Please design the gear that sits on a 350 W servo motor in a robot's elbow and drives the forearm's roll.

Measure from the motor's mounting face. The shaft is 9 mm, with a 14 mm shoulder at 7 mm; it ends at 24.5 mm and is tapped M3. Its key is 3 mm wide, stands 1.2 mm proud and runs from 10 to 23 mm. The driven wheel has 120 teeth, module 1, 20° pressure angle, at 84 mm centres, and its teeth lie from 15 to 25 mm.

The motor's mounting plate reaches 8 mm, and has a 50 mm hole round the shaft. Four screw heads on it reach 13 mm, and come no closer than 30.7 mm to the axis.

Peak torque is 2 Nm both ways, at up to 4,670 rpm. The gears run in an oil-filled room. Quantity: 1,500 a year.

Centre distance and wheel leave 2 × 84 − 120 = 48 teeth, so the gear is a 50 mm disc on a thin shaft. It clears the screw heads by 5.7 mm radially.

The tooth force is 2 / 0.024 = 83 N on a 10 mm face. Strength is no issue, but the flanks run at high speed for years. I use case-hardened 16MnCr5, turned, broached and hobbed. The bore is ground last, because a disc this wide shows every error of its seat as runout.

An 18 mm hub, 8 mm long, rests on the shaft's shoulder and brings the teeth exactly level with the wheel's. It leaves 3.1 mm of steel above the keyway.

The gear is 18 mm long in all and ends 0.5 mm beyond the shaft. A screw and plate at the end can thus pull it tight against the shoulder, while the key carries the torque.

CAD program (CadQuery, mm):

```python
"""J4 pinion. z = 0 is the hub's end on the shaft's shoulder, 7 mm from the motor's mounting face; the teeth lie toward the shaft's end."""

import math
import cadquery as cq

BACKLASH = 0.05  # of the module, on each gear
KEY = (3, 1.2)  # DIN 6885 for the 9 mm shaft: width, height above it
module, teeth, face, bore, hub, hub_h = 1, 48, 10, 9, 18, 8
height = hub_h + face


def polar(radius, angle):
    return radius * math.cos(math.radians(angle)), radius * math.sin(math.radians(angle))


def involute(a):
    return math.tan(a) - a


def flank(module, teeth, backlash):
    """Radius and half angle (degrees) of an involute tooth at three places up its flank."""
    pitch, pressure = module * teeth / 2, math.radians(20)
    base, root, tip = pitch * math.cos(pressure), pitch - 1.25 * module, pitch + module

    def half(r):
        return math.degrees((math.pi * module / 2 - backlash) / (2 * pitch) + involute(pressure) - involute(math.acos(base / r)))

    return [(r, half(r)) for r in (root, (root + tip) / 2, tip)]


def gear_face(plane):
    shape, step = flank(module, teeth, BACKLASH * module), 360 / teeth
    outline = plane
    for k in range(teeth):
        up = [polar(r, k * step - a) for r, a in shape]
        down = [polar(r, k * step + a) for r, a in shape]
        outline = outline.lineTo(*up[0]) if k else outline.moveTo(*up[0])
        outline = outline.threePointArc(up[1], up[2]).lineTo(*down[2]).threePointArc(down[1], down[0])
    return outline.close()


def spur_gear():
    toothed = gear_face(cq.Workplane("XY", origin=(0, 0, hub_h))).extrude(face)
    boss = cq.Workplane("XY").circle(hub / 2).extrude(hub_h).faces("<Z").edges().chamfer(0.2)

    r, lead = bore / 2, 0.3
    shaft = (
        cq.Workplane("XZ")
        .polyline([(0, 0), (r + lead, 0), (r, lead), (r, height - lead), (r + lead, height), (0, height)])
        .close()
        .revolve(360, (0, 0), (0, 1))
    )
    keyway_reach = r + KEY[1] + 0.2
    keyway = cq.Workplane("XY").box(keyway_reach, KEY[0], height, centered=(False, True, False))

    return toothed.union(boss).cut(shaft).cut(keyway)


result = spur_gear()
```
